The rear of a robot's chest frame needs a closing part that also carries electronics, 100 a year. Coordinates are x, z in mm from the waist's bow axis. The frame has M4 threads at 33, 54/74/94; ±75, 185/222/236; and ±29.5, 200/217. At 33, 64/84 stand 4 mm pins, through which the spine passes 30 N m in the part's plane. Mounted on M3 are a circuit board at ±57, 149±35, a 40 mm fan at ±16, 226±16, a converter at 0, 147±33, and the back shell at ±55, 215 and ±14, 70. Leads pass through 20 mm grommets at -4, 91 and -31, 86, and a moving 4 mm lead swings through at x 32, from z 237 upward. A screwdriver must reach through at ±52, 240 and ±48, 100. The grommets fit 3 mm sheet.

One flat plate can be both structure and tray, so I cut it by laser from 5052-H32 sheet, 3 mm thick as the grommets want, and tap it in a jig.

The pins set the strength. They stand 20 mm apart, so 30 N m puts 1,500 N on each. On 4 x 3 mm of sheet that is 125 MPa, below the alloy's yield of about 195. Thirteen M4 screws clamp the plate to spine, shoulders and neck.

It is 164 mm wide across the shoulders and tapers to 80 mm at the waist, where only the spine needs it. M3 threads go straight into the sheet, six turns each.

A 36 mm hole lets the fan draw through the plate. Four 10 mm holes pass the screwdriver. For the moving lead I open a slot 22 mm wide through the top edge, with a round bottom, so that the loop can swing and be laid in without threading.

CAD program (OpenSCAD, mm):

```openscad
// Electronics tray, drawn lying flat: x and y here are x and z on the robot, from the bow axis, and the face at z = 3 lies on the frame.

$fn = 96;

BOTH = [1, -1];
SHOULDER_X = 177;  // from the bow axis
SHOULDER_Z = 229;
NECK_Z = 305;  // above the bow axis
M3 = 3;
CLEAR_M4 = 4.5;  // ISO 273
SPRING_PIN = 4;

WAIST_LENGTH = 67;  // rear face to output face
SHOULDER_LENGTH = 50;
SIDE_GAP = 1;  // between a back plate and the idler ear
WAIST_PLATE = 8;
WAIST_HALF = (WAIST_LENGTH + WAIST_PLATE + SIDE_GAP) / 2;
SPINE_X = WAIST_HALF - SIDE_GAP - WAIST_PLATE / 2;

PITCH_FACE = 47;
SHEET_T = 3;
SPINE_SCREWS = [54, 74, 94];
SPINE_PINS = [64, 84];
BLOCK_T = 10;
BLOCK_SCREWS = [-44, -7, 7];
BLOCK_X = SHOULDER_X - PITCH_FACE - SHOULDER_LENGTH - BLOCK_T / 2;
CHEEK_X = 25.5;
CHEEK_T = 8;
CHEEK_SCREWS = [-105, -88];
FRONT_POSTS = [[-52, 240], [52, 240], [-48, 100], [48, 100]];
BACK_POSTS = [[-55, 215], [55, 215], [-14, 70], [14, 70]];
POST_ACCESS = 10;
MAIN_BOARD_HOLES = [57, 35];
MAIN_BOARD_Z = 149;
CONVERTER_HOLE = 33;
CONVERTER_Z = 147;
FAN_Z = 226;
FAN_OPENING = 36;
SQUARE_40 = [16, 16];
LOOP_NOTCH = [32, 237, 22];  // x, z and width: the loop from neck pitch to neck roll swings through the top of the tray
GROMMET = 20;
GROMMETS = [[-4, 91], [-31, 86]];

function corners(x, y) = [for (a = BOTH, b = BOTH) [a * x, b * y]];

function shifted(points, by) = [for (p = points) p + by];

// A symmetric outline from its half at +x.
function whole(points) = concat(
    points,
    [for (i = [len(points) - 1 : -1 : 0]) [-points[i][0], points[i][1], points[i][2]]]
);

function xy(p) = [p[0], p[1]];

function unit(v) = v / norm(v);

// The centre of the arc of radius r that rounds corner p, between a and b.
function arc_centre(a, p, b, r) =
    let (u = unit(a - p), v = unit(b - p))
    p + (u + v) * r / abs(cross(u, v));

// (x, z) of the spring pins that take the lean's moment from each chest plate.
spine_pins = [for (z = SPINE_PINS) [SPINE_X, z]];

// (x, z) of the screws through each chest plate.
frame_screws = concat(
    [for (z = SPINE_SCREWS) [SPINE_X, z]],
    [for (z = BLOCK_SCREWS, side = BOTH) [side * BLOCK_X, SHOULDER_Z + z]],
    [for (z = CHEEK_SCREWS, side = BOTH) [side * (CHEEK_X + CHEEK_T / 2), NECK_Z + z]]
);

converter_screws = [for (side = BOTH) [0, CONVERTER_Z + side * CONVERTER_HOLE]];

tray_taps = concat(
    shifted(corners(MAIN_BOARD_HOLES[0], MAIN_BOARD_HOLES[1]), [0, MAIN_BOARD_Z]),
    shifted(corners(SQUARE_40[0], SQUARE_40[1]), [0, FAN_Z]),
    converter_screws,
    BACK_POSTS
);

// A convex face through corners [u, v, radius].
module outline(points) {
    n = len(points);
    hull()
        for (i = [0 : n - 1])
            translate(arc_centre(xy(points[(i + n - 1) % n]), xy(points[i]), xy(points[(i + 1) % n]), points[i][2]))
                circle(r = points[i][2]);
}

module bar(a, b, width) {
    hull()
        for (p = [a, b])
            translate(p)
                circle(d = width);
}

module holes(d, spots) {
    for (p = spots)
        translate(p)
            circle(d = d);
}

module electronics_tray() {
    edge = BLOCK_X + BLOCK_T / 2 + 2;
    linear_extrude(height = SHEET_T)
        difference() {
            outline(whole([[edge, SHOULDER_Z + 24, 8], [edge, 125, 20], [40, 44, 8]]));
            holes(CLEAR_M4, frame_screws);
            holes(POST_ACCESS, FRONT_POSTS);  // a driver reaches the chest shell's screws through it
            holes(FAN_OPENING, [[0, FAN_Z]]);
            holes(GROMMET, GROMMETS);
            bar([LOOP_NOTCH[0], LOOP_NOTCH[1]], [LOOP_NOTCH[0], NECK_Z], LOOP_NOTCH[2]);
            holes(M3, tray_taps);
            holes(SPRING_PIN, spine_pins);
        }
}

electronics_tray();
```
